- One side of a fork that ties a walking chair's knee to its hip. Two of them stand 27.4 mm apart, with the foot between them.
- From the hip axis, x toward the knee:
  - at (0, 0), a flanged dry bush for a 16 mm axle, 18 mm outside, on which the fork rocks through 86 degrees;
  - at (131, 0), the knee pin's spigot, 11.03 mm in diameter and 7.5 long, which must sit without play;
  - at (92, −10.5), a stay's spigot, 9.03 mm in diameter and 7.5 long, likewise.
- Screws through pin and stay clamp the two sides on the shoulders.
- When the chair turns on the spot, the toe is dragged sideways with 500 N. Each end of the knee pin then sees up to 2.8 kN of shear.
- Dry, dusty outdoor use; 24 a year.

All three interfaces lie in one plane, so a flat plate does the job: 6061-T6, laser-cut, with the three seats reamed in one jig so that both sides of a fork line up.

It is 8 mm thick. That takes the full 7.5 mm of each spigot and leaves 0.5 mm, so the spigot can't bottom against the screw's head or nut before the shoulder is clamped. The knee's shear gives 2,800/(11 × 7) = 36 MPa in its seat, low for this alloy.

The seats are 18, 11 and 9 mm. The last two are 0.03 mm under their spigots, for a press fit. A 0.3 mm lead-in on both faces lets bush and pins start straight, and makes the plate usable on either side of the fork.

The eyes have a radius of 14 mm at both ends and 12 at the stay, which leaves at least 5 mm round the bush. Shallow hollows of radius 600 join them, but for a short straight edge from stay to knee.

CAD program (CadQuery, mm):

```python
"""Rocker. One side of the fork; two are pressed and bolted together on the knee pin and the rocker stay."""

import math
import cadquery as cq

LEN_BD = 131
ROCKER_T = 8
LEAD = 0.3
ROCKER_STAY = (92, -10.5)
KNEE_SEAT = 11
STAY_SEAT = 9
AXLE_SEAT = 18
EYE_R = 12
KNEE_R = 14
LEG_HOLLOW = 600


def polar(length, angle, start=(0, 0)):
    return (start[0] + length * math.cos(math.radians(angle)), start[1] + length * math.sin(math.radians(angle)))


def heading(p, q):
    return math.degrees(math.atan2(q[1] - p[1], q[0] - p[0]))


def meet(p, r, q, s, side):
    """The point r from p and s from q, to the left (1) or right (-1) of the line from p to q."""
    d = math.dist(p, q)
    return polar(r, heading(p, q) + side * math.degrees(math.acos((r * r + d * d - s * s) / (2 * r * d))), p)


def belt(*lobes):
    """An outline drawn anticlockwise round circles (centre, radius, bow). bow is the radius of the edge to the next circle, negative if hollow, 0 if straight."""
    spans = []
    for (p, r, bow), (q, s, _) in zip(lobes, lobes[1:] + lobes[:1]):
        if bow:
            hub = meet(p, abs(bow - r), q, abs(bow - s), math.copysign(1, bow))
            normals = [heading(hub, c) + (180 if bow < 0 else 0) for c in (p, q)]
            middle = polar(bow, sum(normals) / 2, hub)
        else:
            normals = [heading(p, q) - math.degrees(math.acos((r - s) / math.dist(p, q)))] * 2
            middle = None
        spans.append((polar(r, normals[0], p), middle, polar(s, normals[1], q), normals))

    outline = cq.Workplane("XY").moveTo(*spans[-1][2])
    for (p, r, _), before, (start, middle, end, normals) in zip(lobes, spans[-1:] + spans, spans):
        sweep = (normals[0] - before[3][1]) % 360
        outline = outline.threePointArc(polar(r, before[3][1] + sweep / 2, p), start)
        outline = outline.threePointArc(middle, end) if middle else outline.lineTo(*end)
    return outline.close()


outline = belt(((0, 0), KNEE_R, -LEG_HOLLOW), (ROCKER_STAY, EYE_R, 0), ((LEN_BD, 0), KNEE_R, -LEG_HOLLOW))

result = (
    outline.extrude(ROCKER_T)
    .faces(">Z").workplane(origin=(0, 0, 0))
    .pushPoints([(0, 0)]).hole(AXLE_SEAT)
    .pushPoints([ROCKER_STAY]).hole(STAY_SEAT)
    .pushPoints([(LEN_BD, 0)]).hole(KNEE_SEAT)
    # lead-in on both faces
    .edges("%CIRCLE").filter(lambda e: e.IsClosed())
    .chamfer(LEAD)
)
```
